Design the core of the rotor for a two-pole induction motor that turns at up to 24,000 rpm and gives 0.32 N m. It carries the magnetic field and holds the copper cage.
- Stator round it: bore 25 mm, 70 mm long, 12 slots. The running gap must lie between 0.2 and 0.35 mm.
- Shaft through it: ground seat of 14.03 mm, 70 mm long. The torque passes to this seat with no key.
- Cage: 16 straight copper bars of 2.4 mm, parallel to the axis on a 20.8 mm circle. They are pushed in from one end, then brazed to a copper ring against each end face.
- The bars must stay in place at full speed.
- Quantity: 3,000 a year.

At 400 turns a second the rotor passes 12 stator slots each turn, so its surface sees 4,800 field pulses a second. Solid steel would heat from eddy currents. The core is therefore built from 0.35 mm electrical sheet, 200 sheets for 70 mm. That is 600,000 sheets a year, which suits stamping, with the sheets interlocked in the stack.

The bars lie in closed round holes of Ø2.45, with 0.05 mm of play for pushing them in. Outside each hole is a bridge of 0.625 mm, nearly two sheet thicknesses. At full speed a bar pulls outward with 0.0000405 kg x 0.0104 m x 2,513² = 2.7 N per mm of length. The bridge takes that at 2.7 / (2 x 0.625) = 2 MPa in shear.

Brazing heat can distort the stack, so bore and outside are ground afterwards. The outside becomes Ø24.5, for a gap of 0.25 mm. The bore becomes Ø14.00, which gives 0.03 mm of press on the shaft.

CAD program (build123d, mm):

```python
"""Rotor stack."""

from build123d import *

STATOR_BORE = 25
STACK_L = 70
AIR_GAP = 0.25
ROTOR_BORE = 14
ROTOR_D = STATOR_BORE - 2 * AIR_GAP
BAR_N = 16
BAR_R = 10.4
BAR_HOLE = 2.45
CUT = Mode.SUBTRACT
stock = 0

with BuildPart() as stack:
    with BuildSketch():
        Circle(ROTOR_D / 2 + stock)
        Circle(ROTOR_BORE / 2 - stock, mode=CUT)
        with PolarLocations(BAR_R, BAR_N):
            Circle(BAR_HOLE / 2, mode=CUT)
    extrude(amount=STACK_L)

result = stack.part
```
